The base of a palletizing robot stands on eight M24 anchors at (±311, ±231) and (±231, ±311) mm from the turning axis, and carries about 19 kN·m of overturning moment when the loaded arm stops hard at full stretch (12 at rest), 7.8 kN·m of turning torque and 11 kN of weight. Measured from the floor, it seats a Ø340 reducer at 195 mm, held by eighteen M16 screws from below on Ø290, with a Ø100 cable tube through the middle. Its upper rim runs between a turning case of Ø440 and a turning stop dog, an arc of 263 mm inner radius, under a turret at 296. An 8 mm gauge pin through the turret meets the rim at 247 mm radius, 105° from the rear toward the side lid, and the reducer is greased through the base. It also takes a 300 × 180 connector plate facing rearward at x = 525, a 236 × 108 lid at y = 350, a Ø608 cover underneath and a turning stop on four M14 screws at x = 388, 200 mm up; 400 a year, for dusty, splashed halls.

The brief wants stiff seats joined to closed cable rooms, so I make one hollow sand casting in ductile iron, parted through its foot plate. Four corner feet 40 mm thick are milled underneath, and the plate between them stays 9 mm off the floor, so only the feet need to be flat. Over a diagonal, the overturning moment pulls each of two anchors with about 19 / 0.766 / 2 = 12.4 kN, little for an M24.

A cone with a lower wall of about 13 mm leads the load up to a deck. The deck is 30 mm thick at the reducer's screws, with the cable room below it and the grease room above. The rim is cored out to a 16 mm wall, from 243 to 259 mm radius, which clears the turning parts on both sides. It overhangs the neck below it by 29 mm, so the neck needs cores round its outside; without them the upper half of the mould could not be lifted off. Two boxes grow out of the cone, one for the connectors and one for the side lid. Each cover face has a 2 mm recess for a gasket inside its screws. Two of the bottom cover's M5 holes, 15° to either side of the rear, lie under the connector room. They are drilled 12 mm deep, and in its floor of 11 mm alone they would open into the room outside the gasket. So a boss 8 mm high stands on the floor over each, and leaves more than 5 mm of iron above the drill's point.

The part in build123d (millimetres):

```python
"""Base."""

import functools
import math
from collections import namedtuple
from build123d import *

STOCK = 3
DRAFT = 1.5                           # the castings' walls lean from their partings
BLEND = 6
PITCH = {3: 0.5, 4: 0.7, 5: 0.8, 6: 1, 8: 1.25, 10: 1.5, 12: 1.75, 14: 2, 16: 2}
CLEARANCE = {3: 3.4, 4: 4.5, 5: 5.5, 6: 6.6, 8: 9, 10: 11, 12: 13.5, 14: 15.5, 16: 17.5}
TAP_DRILL = {3: 2.5, 4: 3.3, 5: 4.2, 6: 5, 8: 6.8, 10: 8.5, 12: 10.2, 14: 12, 16: 14}
UP = (0, 0, 1)
DOWN = (0, 0, -1)
REAR = (1, 0, 0)
FAR = (0, 1, 0)


def polar(radius, angle, centre=(0, 0)):
    return (centre[0] + radius * math.cos(math.radians(angle)), centre[1] + radius * math.sin(math.radians(angle)))


def around(count, first=0):
    return tuple(first + k * 360 / count for k in range(count))


Pad = namedtuple("Pad", "at out size inner", defaults=(0,))                       # a faced round or (length, width); inner: no metal inside
Seat = namedtuple("Seat", "at out d depth cored lead", defaults=(0, 1))           # a bore, its diameter before this cut, and its lead-in
Groove = namedtuple("Groove", "at out d width")
Holes = namedtuple("Holes", "spots out d depth thread length pitch", defaults=(0, 0, 0))


def face_at(at, out):
    """The plane of a face. Its X is the piece's, or the piece's Y where the face looks along X."""
    across = Vector(0, 1, 0) if abs(out[0]) > 0.5 else Vector(1, 0, 0)
    out = Vector(out).normalized()
    return Plane(at, (across - out * across.dot(out)).normalized(), out)


def circle_of(at, out, pcd, angles):
    return [tuple(face_at(at, out).from_local_coords(polar(pcd / 2, a))) for a in angles]


def corners_of(at, out, length, width):
    return [tuple(face_at(at, out).from_local_coords((i * length / 2, j * width / 2))) for i, j in ((1, 1), (-1, 1), (-1, -1), (1, -1))]


def tapped(spots, out, size, length, pitch=0):
    pitch = pitch or PITCH[size]
    return Holes(spots, out, TAP_DRILL[size] if pitch == PITCH.get(size) else size - pitch, length + math.ceil(2 * pitch), size, length, pitch)


def clear(spots, out, size, depth):
    return Holes(spots, out, CLEARANCE[size], depth)


def outline(points, plane=Plane.XY):
    """A face with corners (x, y), or (x, y, radius) where they are round."""
    ends = []
    for before, here, after in zip([points[-1], *points[:-1]], points, [*points[1:], points[0]]):
        corner = Vector(here[:2])
        if len(here) < 3 or not here[2]:
            ends.append([corner])
            continue
        a, b = (Vector(before[:2]) - corner).normalized(), (Vector(after[:2]) - corner).normalized()
        half = math.acos(a.dot(b)) / 2
        run = here[2] / math.tan(half)
        ends.append([corner + a * run, corner + (a + b).normalized() * (here[2] / math.sin(half) - here[2]), corner + b * run])
    edges = []
    for here, after in zip(ends, [*ends[1:], ends[0]]):
        if len(here) == 3:
            edges.append(Edge.make_three_point_arc(*here))
        if (after[0] - here[-1]).length > 1e-6:
            edges.append(Edge.make_line(here[-1], after[0]))
    face = Face(Wire(edges))
    return plane * (face if face.normal_at().Z > 0 else -face)


def oblong(x0, y0, x1, y1, radius=0, plane=Plane.XY):
    return outline([(x0, y0, radius), (x1, y0, radius), (x1, y1, radius), (x0, y1, radius)], plane)


def level(z):
    return Plane.XY.offset(z)


def spun(profile, place=Location()):
    """A solid of revolution about Z, from corners (radius, z) or (radius, z, fillet)."""
    return place * Solid.revolve(outline(profile, Plane.XZ), 360, Axis.Z)


def boss(at, d, z0, z1, parting, edge=2):
    """A round boss along Z, drafted both ways from the parting."""
    radius = lambda z: d / 2 - abs(z - parting) * math.tan(math.radians(DRAFT))
    waist = [(d / 2, parting)] if z0 < parting < z1 else []
    return spun([(0, z0), (radius(z0), z0, edge), *waist, (radius(z1), z1, edge), (0, z1)], Pos(*at))


def inset(points, by):
    """The corners of an outline, moved inward."""
    around_it = list(zip([points[-1], *points[:-1]], points, [*points[1:], points[0]]))
    hand = math.copysign(1, sum(here[0] * after[1] - after[0] * here[1] for _, here, after in around_it))
    moved = []
    for before, here, after in around_it:
        a, b = (Vector(here[:2]) - Vector(before[:2])).normalized(), (Vector(after[:2]) - Vector(here[:2])).normalized()
        corner = Vector(here[:2]) + Vector(-a.Y - b.Y, a.X + b.X) * (hand * by / (1 + a.dot(b)))
        moved.append((corner.X, corner.Y, *[r - by * hand * math.copysign(1, a.cross(b).Z) for r in here[2:]]))
    return moved


def slab(points, z0, z1, parting, edge=3, draft=DRAFT):
    """A plate along Z with round edges, drafted both ways from the parting."""
    with BuildPart() as plate:
        loft([outline(inset(points, abs(z - parting) * math.tan(math.radians(draft))), level(z)) for z in sorted({z0, parting, z1})], ruled=True)
        if edge:
            fillet([e for f in plate.faces().filter_by(Plane.XY) for e in f.edges() if abs(f.center().Z - parting) > 1e-3], edge)
    return plate.part


def block(face, height, edge):
    """A prism with all edges of its ends rounded."""
    with BuildPart() as prism:
        extrude(face, height)
        fillet([e for f in prism.faces().filter_by(Plane(face)) for e in f.edges()], edge)
    return prism.part


def blend(casting, radius=BLEND):
    """Rounds the inside corners that the last feature left."""
    fillet(casting.edges(Select.NEW), radius)


def cutters(feature):
    """What a machined feature takes away."""
    if isinstance(feature, Holes):
        r, major = feature.d / 2, feature.thread / 2
        mouth = [(major, STOCK), (major, -feature.length), (r, -feature.length)] if major else [(r, STOCK)]
        profile = [(0, STOCK), *mouth, (r, -feature.depth), (0, -feature.depth - 0.6 * r)]
        return [spun(profile, face_at(spot, feature.out).location) for spot in feature.spots]
    plane = face_at(feature.at, feature.out)
    if isinstance(feature, Groove):
        return [Solid.make_cylinder(feature.d / 2, feature.width, plane.offset(-feature.width / 2))]
    if isinstance(feature, Seat):
        r, lead = feature.d / 2, feature.lead
        mouth = [(r + lead, STOCK + 0.5), (r + lead, 0), (r, -lead)] if lead else [(r, STOCK + 0.5)]
        return [spun([(0, mouth[0][1]), *mouth, (r, -feature.depth), (0, -feature.depth)], plane.location)]
    if isinstance(feature.size, tuple):
        length, width = feature.size
        return [Solid.extrude(oblong(-length / 2, -width / 2, length / 2, width / 2, 10, plane), plane.z_dir * 3 * STOCK)]
    return [spun([(feature.inner / 2, 0), (feature.size / 2, 0), (feature.size / 2, 3 * STOCK), (feature.inner / 2, 3 * STOCK)], plane.location)]


def machine(*features):
    """Cuts faces, seats and holes from the piece that is being built."""
    for feature in features:
        add(cutters(feature), mode=Mode.SUBTRACT)


Reducer = namedtuple("Reducer", "carrier body spigot flange z_flange z_seat z_end bore sun planet case_pcd case_screws case_m carrier_pcd carrier_screws carrier_m ratio")
J1_GEARS = Reducer(340, 380, 380, 440, 72, 104, 116, 138, 132, 108, 412, around(16, 75), 12, 290, around(18), 16, 35.6)
PLUG_M, PLUG_PITCH, PLUG_LENGTH = 12, 1.5, 10   # grease plugs, DIN 906


def plug_hole(spots, out, depth):
    return Holes(spots, out, PLUG_M - PLUG_PITCH, depth, PLUG_M, PLUG_LENGTH + 4, PLUG_PITCH)


def earth_hole(at, out):
    """For the screw of a link's own earth lead."""
    return tapped([at], out, 6, 12)


GAUGE_D = 8                           # to set an encoder's zero, a gauge pin is slid through two reamed holes, one on each side of the joint


def core_pin(at, d, z0, z1):
    return spun([(0, z0), (d / 2, z0), (d / 2, z1), (0, z1)], Pos(*at))


PLATE, PLATE_CORNER, PLATE_Z, FOOT_FROM, FOOT_TOP = 700, 85, (9, 31), 183, 40
ANCHOR_CENTRE, ANCHOR_SPREAD, ANCHOR_HOLE, JACK_PCD = 271, 40, 25, 76
BASE_PARTING, LEAST_DRAFT = 20, 1.2
CONE = [(296.5, 9), (295, 67, 25), (230, 183, 20), (230, 240, 4), (259, 240, 3), (259, 291, 3)]
RIM_BORE, RIM_FLOOR, GAUGE_BOSS_D = 486, 258, 16   # the rim is cored out to an even wall, but for a boss round its gauge hole
J1_Z, DECK_UNDER = 195, 165           # the reducer's carrier stands on this deck
TUBE_D = 100
TUBE_PCD = 118
BOX_END, BOX_HALF, BOX_FLANGE_HALF, BOX_FLANGE_FROM, BOX_TOP = 525, 127, 159, 436, 197
SIDE_BOX_END, SIDE_BOX_HALF, SIDE_BOX_TOP = 350, 132, 150
PANEL_AT = (BOX_END, 0, 103)
PANEL_SCREWS = (280, 160)
LID_AT, LID, LID_SCREWS = (0, SIDE_BOX_END, 91), (236, 108), (218, 90)
STOP_AT, STOP_APART, STOP_SCREWS = (388, 0, 200), 128, (54, 15)   # the screws: apart along X, and how far each lies outside STOP_APART along Y
QUARTERS = [(1, 1), (-1, 1), (-1, -1), (1, -1)]
FEET = [(i * ANCHOR_CENTRE, j * ANCHOR_CENTRE, FOOT_TOP) for i, j in QUARTERS]
FOOT_PAD = PLATE / 2 - FOOT_FROM + 8
FOOT_MIDDLE = (PLATE / 2 + FOOT_FROM) / 2
WELL_ANGLE, WELL_Z = 180, 218
DRAIN_ANGLE, DRAIN_Z, DRAIN_MOUTH, DRAIN_R, EARTH_ANGLE, FLOOR_Z = 70, 184, 233, 112, -10, 11
BASE_SOLES = [Pad((i * FOOT_MIDDLE, j * FOOT_MIDDLE, 0), DOWN, (FOOT_PAD, FOOT_PAD)) for i, j in QUARTERS]
BASE_UNDER, J1_PAD, STOP_PAD = Pad((0, 0, DECK_UNDER), DOWN, 336, 240), Pad((0, 0, J1_Z + 5), UP, 366, 320), Pad(STOP_AT, UP, (108, 240))
J1_SEAT, TUBE_SEAT = Seat(J1_PAD.at, UP, J1_GEARS.carrier, 5, 90), Seat((0, 0, J1_Z), UP, TUBE_D, J1_Z - DECK_UNDER - 6, TUBE_D - 2 * STOCK)
BASE_PANEL, BASE_LID = Pad(PANEL_AT, REAR, (324, 200)), Pad(LID_AT, FAR, (260, 120))
ANCHOR_HOLES = Holes([(x + k * i * ANCHOR_SPREAD, y - k * j * ANCHOR_SPREAD, z) for (x, y, z), (i, j) in zip(FEET, QUARTERS) for k in (1, -1)], UP, ANCHOR_HOLE, FOOT_TOP + 2)
DOWEL_HOLES = Holes(FEET[::2], UP, 20, FOOT_TOP + 2)
JACK_HOLES = tapped([p for foot in FEET for p in circle_of(foot, UP, JACK_PCD, around(4))], UP, 12, FOOT_TOP + 4)
J1_CARRIER_HOLES = clear(circle_of((0, 0, DECK_UNDER), DOWN, J1_GEARS.carrier_pcd, J1_GEARS.carrier_screws), DOWN, J1_GEARS.carrier_m, J1_Z - DECK_UNDER + 1)
TUBE_HOLES = tapped(circle_of((0, 0, J1_Z), UP, TUBE_PCD, around(4, 45)), UP, 6, 14)
PANEL_HOLES = tapped([*corners_of(PANEL_AT, REAR, *PANEL_SCREWS), *circle_of(PANEL_AT, REAR, PANEL_SCREWS[1], (90, 270))], REAR, 6, 12)
LID_HOLES = tapped(corners_of(LID_AT, FAR, *LID_SCREWS), FAR, 6, 13)
STOP_HOLES = tapped(corners_of(STOP_AT, UP, STOP_SCREWS[0], STOP_APART + 2 * STOP_SCREWS[1]), UP, 14, 19)
J1_WELL = plug_hole([(*polar(CONE[3][0], WELL_ANGLE), WELL_Z)], (*polar(1, WELL_ANGLE), 0), 30)._replace(length=24)
WELL_SINK = Holes(J1_WELL.spots, J1_WELL.out, 22, 1)
J1_DRAIN = plug_hole([(*polar(DRAIN_MOUTH, DRAIN_ANGLE), DRAIN_Z)], (*polar(1, DRAIN_ANGLE), 0), DRAIN_MOUTH - DRAIN_R)
J1_RISER = Holes([(*polar(DRAIN_R + 3, DRAIN_ANGLE), J1_Z)], UP, 6, J1_Z - DRAIN_Z)
FLOOR_D, FLOOR_HOLES = 608, tapped(circle_of((0, 0, FLOOR_Z), DOWN, 592, around(12, 15)), DOWN, 5, 10)
FLOOR_PAD = Pad((0, 0, FLOOR_Z), DOWN, FLOOR_D + 4, 556)
RECESS = 2
FLOOR_RECESS, PANEL_RECESS, LID_RECESS = [Pad(tuple(Vector(pad.at) - Vector(pad.out) * RECESS), pad.out, size, pad.inner)
                                          for pad, size in ((FLOOR_PAD, 580), (BASE_PANEL, (264, 146)), (BASE_LID, (204, 96)))]
BASE_EARTH = earth_hole((*polar(J1_GEARS.carrier_pcd / 2, EARTH_ANGLE), DECK_UNDER), DOWN)
J1_GAUGE_AT = polar(247, 105)         # the holes line up at J1 = 0
BASE_GAUGE = Holes([(*J1_GAUGE_AT, CONE[-1][1])], UP, GAUGE_D, 14)
BASE_HOLES = [ANCHOR_HOLES, FLOOR_HOLES, JACK_HOLES, J1_CARRIER_HOLES, TUBE_HOLES, PANEL_HOLES, LID_HOLES, STOP_HOLES, WELL_SINK, J1_WELL, J1_DRAIN, J1_RISER, BASE_EARTH]


@functools.cache
def base_skin():
    half = PLATE / 2
    with BuildPart() as base:
        add(slab([(i * (half - 1), j * (half - 1), PLATE_CORNER + 4) for i, j in QUARTERS], *PLATE_Z, BASE_PARTING, 0))
        for i, j in QUARTERS:
            foot = [(i * FOOT_FROM, j * half), (i * half, j * half, PLATE_CORNER), (i * half, j * FOOT_FROM), (i * 252, j * FOOT_FROM, 10), (i * FOOT_FROM, j * 252, 10)]
            add(slab(foot, -STOCK, FOOT_TOP, BASE_PARTING, 0))
            fillet(base.edges(Select.NEW).filter_by(Plane.XY).filter_by(lambda e: e.length > 3), BLEND)
        add(spun([(0, PLATE_Z[0]), *CONE, (0, CONE[-1][1])]))
        blend(base)
        # Connector box at the rear, box for the side lid at +Y
        box = [(150, -BOX_HALF), (BOX_FLANGE_FROM, -BOX_HALF, 10), (BOX_FLANGE_FROM, -BOX_FLANGE_HALF, 10), (BOX_END + 20, -BOX_FLANGE_HALF, 10)]
        add(slab([*box, *[(p[0], -p[1], *p[2:]) for p in box[::-1]]], PLATE_Z[0] + 1, BOX_TOP, BASE_PARTING, 3, LEAST_DRAFT))
        fillet(base.edges(Select.NEW).filter_by(lambda e: e.center().Z > PLATE_Z[1] - 1), BLEND)
        split(bisect_by=Plane.YZ.offset(BOX_END + STOCK), keep=Keep.BOTTOM)
        add(slab([(i * SIDE_BOX_HALF, y, 8) for i, y in ((-1, 150), (1, 150), (1, SIDE_BOX_END), (-1, SIDE_BOX_END))], PLATE_Z[0] + 5, SIDE_BOX_TOP, BASE_PARTING, 4, LEAST_DRAFT))
        extrude(oblong(-LID[0] / 2, -LID[1] / 2, LID[0] / 2, LID[1] / 2, 8, face_at(LID_AT, FAR).offset(-6)), 6 + STOCK)
        extrude(oblong(STOP_AT[0] - 47, -113, STOP_AT[0] + 47, 113, 8, level(BOX_TOP - 2)), STOP_AT[2] + STOCK - BOX_TOP + 2, taper=3)
        blend(base, BLEND / 2)
        add(boss((0, 0), FLOOR_D, FLOOR_Z - STOCK, FLOOR_Z, FLOOR_Z, 0))
    return base.part


@functools.cache
def base_casting():
    with BuildPart() as base:
        add(base_skin())
        # Cable room under the deck, grease room above it
        add(spun([(0, -5), (282, -5), (282, 63, 20), (220, DECK_UNDER + 8, 12), (174, DECK_UNDER + 8, 5), (163, DECK_UNDER - STOCK, 3), (127, DECK_UNDER - STOCK, 3),
                  (116, DECK_UNDER + 8, 5), (TUBE_D / 2 - STOCK, DECK_UNDER + 8),
                  (TUBE_D / 2 - STOCK, J1_Z + STOCK), (J1_GEARS.carrier / 2 - STOCK, J1_Z + STOCK), (J1_GEARS.carrier / 2 - STOCK, J1_Z + 5 + STOCK), (180, J1_Z + 5 + STOCK, 3), (186, J1_Z + 2, 4),
                  (210, J1_Z + 2, 8), (210, 240, 10), (226, RIM_FLOOR, 10), (RIM_BORE / 2, RIM_FLOOR, 5), (RIM_BORE / 2, 300), (0, 300)]), mode=Mode.SUBTRACT)
        add(core_pin(J1_GAUGE_AT, GAUGE_BOSS_D, RIM_FLOOR - 2, CONE[-1][1]))
        fillet(base.edges(Select.NEW).filter_by(lambda e: e.center().Z < CONE[-1][1] - 1), BLEND / 2)
        add(Rot(0, 0, DRAIN_ANGLE) * block(oblong(56, -5, DRAIN_R + 9, 5, 4, level(J1_Z - 4)), 10, 1), mode=Mode.SUBTRACT)
        room = [(180, 22), (BOX_END - 18, 22, 8), (BOX_END - 18, BOX_TOP - 12, 8), (265, BOX_TOP - 12, 10), (235, 150, 10), (180, 150)]
        extrude(outline(room, Plane.XZ), BOX_HALF - 14, both=True, mode=Mode.SUBTRACT)
        add([spun([(0, BOX_TOP - 30), (15, BOX_TOP - 30, 4), (17, BOX_TOP - 8), (0, BOX_TOP - 8)], Pos(x, y)) for x, y, _ in STOP_HOLES.spots])   # round the stop's screws
        blend(base)
        add([boss(spot[:2], 16, 18, 30, 18) for spot in (FLOOR_HOLES.spots[0], FLOOR_HOLES.spots[-1])])   # keep the two floor holes under this room blind
        blend(base, BLEND / 2)
        add(block(oblong(BOX_FLANGE_FROM + 16, 15 - BOX_FLANGE_HALF, BOX_END - 19, BOX_FLANGE_HALF - 15, 8, level(23)), BOX_TOP - 36, 4), mode=Mode.SUBTRACT)
        extrude(oblong(-108, -62, 108, 62, 12, face_at(PANEL_AT, REAR).offset(5)), -30, mode=Mode.SUBTRACT)
        extrude(oblong(13 - SIDE_BOX_HALF, 215, SIDE_BOX_HALF - 13, SIDE_BOX_END - 18, 10, level(45)), SIDE_BOX_TOP - 57, mode=Mode.SUBTRACT)
        extrude(oblong(-92, -38, 92, 38, 10, face_at(LID_AT, FAR).offset(5)), -30, mode=Mode.SUBTRACT)
    return base.part


with BuildPart() as base:
    add(base_casting())
    machine(*BASE_SOLES, FLOOR_PAD, BASE_UNDER, J1_PAD, STOP_PAD, J1_SEAT, TUBE_SEAT, BASE_PANEL, BASE_LID)
    machine(FLOOR_RECESS, PANEL_RECESS, LID_RECESS, DOWEL_HOLES, BASE_GAUGE, *BASE_HOLES)

result = base.part
```
